With its mirrored partner, this fixed arm hangs a 55 g robot on a pocket edge up to 1 mm thick, and it must survive a 10 N snag at its tip. It mounts in a 3.66 mm hole that runs fore and aft through the robot's curved front, 26.6 mm above the sole and 10.9 mm to the right of the neck's axis; the front's surface lies 10.1 mm ahead of the axis at the hole and 11.6 mm ahead at a point 9 mm lower and 2 mm nearer the middle, and inside the hole there is free room back to 7.6 mm ahead of the axis. The moving head sweeps everything higher than 30.5 mm above the sole, and 50,000 right arms are needed a year for use against clothing and skin.

Hooking over cloth needs a narrow gap that opens at the shoulder. The gap behind this arm is about 2.3 mm at the root, where the hem bunches, and 1.2 mm at a small raised grip near the tip, which still passes a 1 mm edge.

The arm is 16 mm long, 6 mm wide and about 3.4 mm thick, with a rounded front that doesn't catch threads. Plainly cut, its flat back would meet the sides and the tip in a sharp, square edge, just where cloth slides in and the mould parts, so that edge has a 0.3 mm radius and the parting line lies ahead of it. Only the last 0.5 mm under the root stays square, and a small ramp leads the cloth up to it. The arm leans in by 11.5°. The snag is worst at the top of the gap: 10 N × 10 mm on a section of about 6 × 2.95 mm gives 12 MPa, low for PC-ABS, which is also tough when knocked.

A 3.6 mm peg enters the hole for gluing. The root is cut to the body's own curve, so it seats on the surface and cannot turn, and the peg carries less of the bending. A tapered core in the peg avoids a sink mark on the visible front. The arm is injection moulded, parted just ahead of the back's rounded edge, and gated under the tip.

The model, in CadQuery:

```python
"""Right arm, in its place on the robot: x runs ahead and y to the left from the neck's axis, and the sole is at z = 14.6."""

import math
import cadquery as cq

SKIN_DRAFT = 1.5
BODY_SEAM = -0.5
BODY = ((14.6, 11, 5, 7.1, 3.5, 3), (15.1, 13.2, 6.7, 8.3, 3.8, 3.3), (16.4, 15, 8, 9.5, 4.2, 3.7), (18.3, 16.3, 8.9, 10.7, 4.5, 3.9),
        (21, 17.2, 9.4, 11.6, 4.8, 4), (25, 17.7, 9.7, 12.3, 4.8, 4), (30, 17.8, 9.8, 12.4, 4.8, 4), (35, 17.8, 9.8, 12.1, 4.8, 4),
        (39, 17.7, 9.7, 11.5, 4.8, 4), (42.5, 17.4, 9.5, 10.7, 4.6, 4), (44.6, 16.4, 8.9, 9.6, 4.4, 4), (45.8, 14.2, 7.4, 7.9, 4, 3.2),
        (46.4, 10.6, 5, 5.2, 3.5, 3), (46.6, 5, 2.2, 2.2, 2.6, 2.6))
ARM_Y, ARM_Z, ARM_X, ARM_LEAN = 10.9, 41.2, 11.6, 11.5
ARM = ((-12.9, 1.7, 2, 3.5, 5, 4), (-12.6, 2.3, 2.6, 4.4, 5, 4), (-11.7, 2.8, 3, 5, 6, 4.5), (-10.4, 2.95, 3.2, 5.2, 6, 4.5), (-7.8, 3, 3.4, 5.2, 6, 4.5),
       (-5, 3, 3.6, 4.9, 6, 4.5), (-2.4, 3, 3.8, 4.3, 6, 4.5), (0.1, 3, 3.9, 3.4, 6, 4.2), (1.9, 2.8, 3.5, 2.4, 4.5, 3.6), (2.9, 2.1, 2.1, 1.4, 3.5, 3), (3.3, 1, 0.7, 0.5, 3, 2.6))
ARM_ROOT, ARM_BACK, ARM_GRIP = -2.5, (12.95, 13.7), (-9.3, 3.2, 0.55)  # under side of the root; back face at root and tip; grip's height, length, rise
ARM_EDGE = 0.3  # radius round the back face, where cloth slides in
PEG_D, PEG_END = 3.6, 8


def arch(half, peak, n):
    """Half a superellipse in XY, from (half, 0) over (0, peak) to (-half, 0). n: 2 an ellipse, 5 nearly square. It leans in by the draft."""
    lean = math.tan(math.radians(SKIN_DRAFT)) * abs(peak)
    points = []
    for k in range(0, 401, 25):
        c, s = math.cos(k * math.pi / 400), math.sin(k * math.pi / 400)
        r = (abs(c) ** n + abs(s) ** n) ** (1 / n)
        u, v = c / r, s / r
        points.append(cq.Vector((half - lean * v) * u, peak * v, 0))
    ways = [cq.Vector(-lean, way * peak, 0).normalized() * (abs(peak) * math.pi / 16) for way in (1, -1)]
    return cq.Edge.makeSpline(points, tangents=ways, parameters=list(range(17)), scale=False)


def even(rows, count=24):
    """Rows at even steps, on curves that pass through the given ones and never overshoot them."""
    steps = [math.hypot(b[0] - a[0], max(abs(v - u) for u, v in zip(a[1:4], b[1:4]))) for a, b in zip(rows, rows[1:])]
    rates = [[(v - u) / h for u, v in zip(a, b)] for a, b, h in zip(rows, rows[1:], steps)]
    slopes = [rates[0], *([2 * p * q / (p + q) if p * q > 0 else 0 for p, q in zip(a, b)] for a, b in zip(rates, rates[1:])), rates[-1]]
    out = []
    for i in range(count):
        s, k = i * sum(steps) / (count - 1), 0
        while k < len(steps) - 1 and s > steps[k]:
            s, k = s - steps[k], k + 1
        t, h = s / steps[k], steps[k]
        out.append([(1 + 2 * t) * (1 - t) ** 2 * a + t * (1 - t) ** 2 * h * p + t * t * (3 - 2 * t) * b + t * t * (t - 1) * h * q for a, b, p, q in zip(rows[k], rows[k + 1], slopes[k], slopes[k + 1])])
    return out


def skin(rows, x):
    """A smooth solid round the upright axis at x, through rows (height, half width, reach to the back, reach to the front, fullness to the back, to the front)."""
    sections = []
    for place, half, low, high, n_low, n_high in even(rows):
        wire = cq.Wire.assembleEdges([arch(half, -low, n_low), arch(half, high, n_high)])
        plane = cq.Plane(origin=(x, 0, place), xDir=(0, -1, 0), normal=(0, 0, 1))
        sections.append(wire.moved(cq.Location(plane)))
    return cq.Workplane(obj=cq.Solid.makeLoft(sections))


ARM_PLACE = cq.Location((0, -ARM_Y, ARM_Z), (1, 0, 0), ARM_LEAN)


def in_place(part):
    """The part, moved from the arm's own frame to its place on the robot."""
    return cq.Workplane(obj=part.val().moved(ARM_PLACE))


def arm_gap():
    """The gap behind the right arm, which takes the edge of a pocket."""
    return (
        cq.Workplane("XZ", origin=(0, 10, 0))
        .polyline([(0, ARM_ROOT + 0.3), (0, -20), (ARM_BACK[1] + 0.45, -20), (ARM_BACK[0], ARM_ROOT)])
        .close()
        .extrude(20)
        .edges("|Y")
        .edges(cq.selectors.NearestToPointSelector((ARM_BACK[0], 0, ARM_ROOT)))
        .fillet(0.4)
    )


def blade_space():
    """All of the right arm that hangs below its root. It ends on a 45 degree ramp, where the radius round the back runs out."""
    rear, top = ARM_BACK[0] - 0.4, ARM_ROOT - 0.1
    return (
        cq.Workplane("XZ", origin=(0, 10, 0))
        .polyline([(rear, top), (rear, -20), (rear + 10, -20), (rear + 10, top - 10)])
        .close()
        .extrude(20)
    )


def make_right_arm():
    height, length, rise = ARM_GRIP
    face = (ARM_BACK[0] + ARM_BACK[1]) / 2 + 0.1
    top, foot = (
        cq.Sketch().rect(2.6 + 2 * more, length + 2 * more).vertices().fillet(0.7)
        for more in (-0.5, 0.25)
    )
    grip = (
        cq.Workplane("YZ", origin=(face - rise, 0, height))
        .placeSketch(top, foot.moved(cq.Location((0, 0, rise + 0.3))))
        .loft()
    )

    whole = skin(ARM, ARM_X).cut(arm_gap())
    blade = (
        whole.intersect(blade_space())
        .faces("<X")
        .edges("not >Z")
        .fillet(ARM_EDGE)  # the back's sides and tip
    )
    arm = whole.cut(blade_space()).union(blade)

    peg = (
        cq.Workplane("YZ", origin=(PEG_END, -ARM_Y, ARM_Z))
        .circle(PEG_D / 2)
        .extrude(ARM_X - PEG_END)
    )
    depth = ARM_X + 1.4 - PEG_END
    core = cq.Solid.makeCone(
        1.7 / 2,
        1.7 / 2 + depth * math.tan(math.radians(1)),
        depth,
        cq.Vector(ARM_X + 1.4, -ARM_Y, ARM_Z),
        cq.Vector(-1, 0, 0),
    )
    return (
        in_place(arm)
        .cut(skin(BODY, BODY_SEAM))
        .union(in_place(grip))
        .union(peg)
        .cut(cq.Workplane(obj=core))
    )


result = make_right_arm()
```
